One finger should open the lid of a pool robot. The latch turns on a pin in the lid and hooks under the fixed deck.

Datum: the pin's axis at the middle plane; y forward, z up, in mm.

- Pin: 3 across, 50 long, held in lid lugs from x = ±16.8 to ±20.6.
- Deck: top at z = -11.5, underside at z = -14.1. It has two windows, x = ±20 to ±26.5 and y = 1 to 11.
- The lid's tongue is 92.5 wide and ends at y = 11.3. Ahead of it the deck runs on level to y = 44, where a deeper hand recess begins.
- The lid is 2.5 thick. Over the latch's arms its underside lies about 6.5 above the pin's axis and falls forward by about 1 in 5.
- A spring 5.5 across stands at y = 8 from z = -7 to 3 and pushes the latch shut with about 5.5 N.
- It may swing no more than about 15°, stopped by the lid.
- Turned over with a full basket, the robot loads the latch with about 10 N.
- In full view; sun, sand and chlorinated water.
- 60,000 a year.

The latch needs a smooth pivot and tough hooks, so it is acetal. Plain acetal chalks and turns brittle in the sun, so it must be a UV-stabilised grade. It is one injection moulding; two slides form the arms with their hooks and pivot holes.

A cap ahead of the lid's tongue gives the finger an edge at about y = 39. From it two arms run back beside the lugs and down through the deck's windows. Each hook reaches 1.8 mm under the window's rear edge with 0.3 mm of play. The load passes within 1 mm of the pivot, so pulling on the lid hardly tends to open it.

Lifting the edge by 14° moves the hooks forward until they clear the deck by 1.7 mm. The tops of the arms are shaped to meet the lid at both ends of that swing, so the pin needs no other stop.

The spring stands on a shelf with a small peg. With its 8 mm lever against the finger's 39 mm, opening takes under 2 N.

The model, in CadQuery:

```python
"""Latch. Lifting its front edge swings the two hooks out from under the deck. The arms meet the lid at both ends of that swing.
The origin lies on the floor under the robot, so the pin's axis is at y = 72, z = 222."""

import math
import cadquery as cq

PLAY = 0.2  # of moulded running fits
PIN = 3
SEAM = (205, -0.1)  # where lid and deck meet the shell
COVER_WALL = 2.5
DOME = [
    [(0, -134, 218), (0, -133, 224), (0, -132, 230), (0, -131, 235), (0, -129, 241), (0, -127, 250)],
    [(55, -128, 218), (50, -127, 224), (43, -127, 229), (35, -127, 234), (28, -126, 241), (23, -124, 251)],
    [(97, -116, 217), (90, -112, 224), (76, -111, 230), (59, -113, 234), (47, -114, 241), (39, -113, 252)],
    [(123, -98, 215), (115, -94, 224), (96, -93, 231), (73, -95, 235), (57, -97, 242), (46, -97, 253)],
    [(136, -68, 212), (126, -67, 222), (104, -68, 230), (79, -72, 236), (61, -75, 244), (48, -77, 255)],
    [(143, -15, 206), (131, -17, 218), (107, -27, 228), (80, -42, 236), (60, -51, 245), (46, -56, 257)],
    [(147, 45, 200), (133, 40, 213), (105, 16, 226), (76, -12, 236), (56, -29, 246), (42, -37, 259)],
    [(143, 103, 195), (128, 92, 207), (98, 52, 223), (67, 10, 236), (48, -12, 246), (36, -21, 261)],
    [(122, 143, 191), (109, 125, 204), (82, 75, 223), (52, 22, 238), (36, -2, 247), (27, -13, 262)],
    [(68, 166, 188), (60, 143, 209), (45, 87, 226), (27, 27, 240), (18, 3, 249), (13, -9, 262)],
    [(0, 170, 188), (0, 147, 213), (0, 90, 228), (0, 29, 241), (0, 4, 249), (0, -8, 262)],
]
DOME_ENDS = SEAM, (263, 0.1)
LEDGE_Z = 210.5
LATCH_PIVOT, LATCH_ARM, LATCH_OPEN = (72, 222), (21, 25.5), 14
LATCH = [(46.5, 84.7, 1), (43, 110, 6), (0, 111, 300), (-43, 110, 6), (-46.5, 84.7, 1)]  # x, y, corner radius
SPRING_Y = 80
SPRING_Z = (215, 225)
DRAFT = 1


def tan(degrees):
    return math.tan(math.radians(degrees))


def height(plane, y):
    return plane[0] + plane[1] * y


def outline(plane, corners, inset=0.0):
    """A closed wire of lines and corner radii, drawn in by inset. The corners run counterclockwise."""
    points = [cq.Vector(c[0], c[1]) for c in corners]
    bends = []
    for k, corner in enumerate(corners):
        come = (points[k] - points[k - 1]).normalized()
        go = (points[(k + 1) % len(points)] - points[k]).normalized()
        normals = cq.Vector(-come.y - go.y, come.x + go.x)
        tip = points[k] + normals * (inset / (1 + come.dot(go)))
        radius = max(corner[2] - inset, 0.3) if len(corner) > 2 else 0
        half = math.acos(min(come.dot(go), 1)) / 2
        crest = tip + normals.normalized() * (radius * (1 / math.cos(half) - 1))
        reach = radius * math.tan(half)
        bends.append([plane.toWorldCoords(p) for p in (tip - come * reach, crest, tip + go * reach)])
    edges = []
    for bend, following in zip(bends, bends[1:] + bends[:1]):
        if (bend[0] - bend[2]).Length > 1e-6:
            edges.append(cq.Edge.makeThreePointArc(*bend))
        edges.append(cq.Edge.makeLine(bend[2], following[0]))
    return cq.Wire.assembleEdges(edges)


def prism(plane, corners, start, end, draft, inset=0.0):
    """An outline extruded along the plane's normal from start to end; it narrows on the way by the draft."""
    base = cq.Workplane(plane)
    first = outline(base.workplane(offset=start).plane, corners, inset)
    last = outline(base.workplane(offset=end).plane, corners, inset + abs(end - start) * tan(draft))
    return cq.Workplane(obj=cq.Solid.makeLoft([first, last], True))


def block(x0, x1, y0, y1, z0, z1):
    return cq.Workplane("XY", origin=(x0, y0, z0)).box(x1 - x0, y1 - y0, z1 - z0, centered=False)


def lofted(rows):
    """A symmetric solid through rings; rows holds the right half's points, rib by rib."""
    rings = []
    for points in zip(*rows):
        ways = [cq.Vector((points[1] - points[0]).Length, 0, 0), cq.Vector(-(points[-1] - points[-2]).Length, 0, 0)]
        halves = []
        for side in (1, -1):
            half = [cq.Vector(side * p.x, p.y, p.z) for p in points]
            halves.append(cq.Edge.makeSpline(half, tangents=[w * side for w in ways], parameters=list(range(len(half))), scale=False))
        rings.append(cq.Wire.assembleEdges(halves))
    return cq.Workplane(obj=cq.Solid.makeLoft(rings))


def sculpted(table, ends, inset):
    """The skin through a table of ribs, drawn in by inset. Its first and last ring lie in the planes of ends."""
    net = [[cq.Vector(x, y, height(ends[k > 0], y) if k in (0, len(row) - 1) else z) for k, (x, y, z) in enumerate(row)] for row in table]
    flipped = lambda row: [cq.Vector(-p.x, p.y, p.z) for p in row]
    rows = []
    for before, row, after in zip([flipped(net[1])] + net, net, net[1:] + [flipped(net[-2])]):
        rows.append([])
        for k, p in enumerate(row):
            near = row[max(k - 1, 0):k + 2]
            up = sum(((b - a).normalized() for a, b in zip(near, near[1:])), cq.Vector())
            normal = up.cross((after[k] - p).normalized() + (p - before[k]).normalized()).normalized()
            if k in (0, len(row) - 1):
                level = cq.Vector(0, -ends[k > 0][1], 1).normalized()
                normal = normal - level * normal.dot(level)
                normal = normal * (1 / normal.dot(normal))
            rows[-1].append(p + normal * inset)
    return lofted(rows)


def latch_top(drop=0.0):
    return (
        cq.Workplane("YZ")
        .polyline([(50, 200), (115, 200), (115, 217.5 - drop), (100, 226 - drop), (50, 236.5 - drop)])
        .close()
        .extrude(60, both=True)
        .edges(cq.selectors.NearestToPointSelector((0, 100, 226 - drop)))
        .fillet(30)
    )


# All that lies outside the drafted inner face of the right arm
beside_latch = (
    cq.Workplane("XZ", origin=(0, 50, 0))
    .polyline([(LATCH_ARM[0] - 0.05, 240), (LATCH_ARM[0] + 0.45, 195), (100, 195), (100, 240)])
    .close()
    .extrude(-40)
)

y, z = LATCH_PIVOT
arm = [(y - 13, 240), (y - 13, z + 4), (y - 3, z - 3.5), (y + 1.5, z - 3.5), (y + 1.5, LEDGE_Z - 2.9), (y - 0.8, LEDGE_Z - 2.9), (y - 0.8, LEDGE_Z - 3.9),
       (y + 2, LEDGE_Z - 7.5), (y + 4.5, LEDGE_Z - 7.5), (y + 5.2, SPRING_Z[0] - 2.5), (y + 14, SPRING_Z[0] - 2.5), (y + 14, 240)]
roof = sculpted(DOME, DOME_ENDS, COVER_WALL + 0.05)
right_arm = (
    prism("YZ", arm, LATCH_ARM[0] - 0.1, LATCH_ARM[1], 0.6)
    .intersect(beside_latch)
    .intersect(roof)
    .intersect(roof.rotate((0, y, z), (1, y, z), -LATCH_OPEN))
)

latch = (
    prism("XY", LATCH, 212, 240, DRAFT)
    .intersect(latch_top())
    .cut(prism("XY", LATCH, 205, 240, DRAFT, 1.9).intersect(latch_top(COVER_WALL)))
    .cut(block(-60, 60, 90, 120, 200, 216))
    .cut(block(-60, 60, 80, 90, 200, SPRING_Z[0] - 2.5))
    .union(right_arm)
    .union(right_arm.mirror("YZ"))
    .union(block(-7, 7, SPRING_Y - 4, 86, SPRING_Z[0] - 2.5, SPRING_Z[0]))  # shelf of the spring
    .union(cq.Workplane(obj=cq.Solid.makeCone(1.9, 1.9 - 3.5 * tan(5), 3.5, cq.Vector(0, SPRING_Y, SPRING_Z[0] - 1))))
    .cut(cq.Workplane("YZ").center(y, z).circle((PIN + PLAY) / 2).extrude(50, both=True))
)

result = latch
```
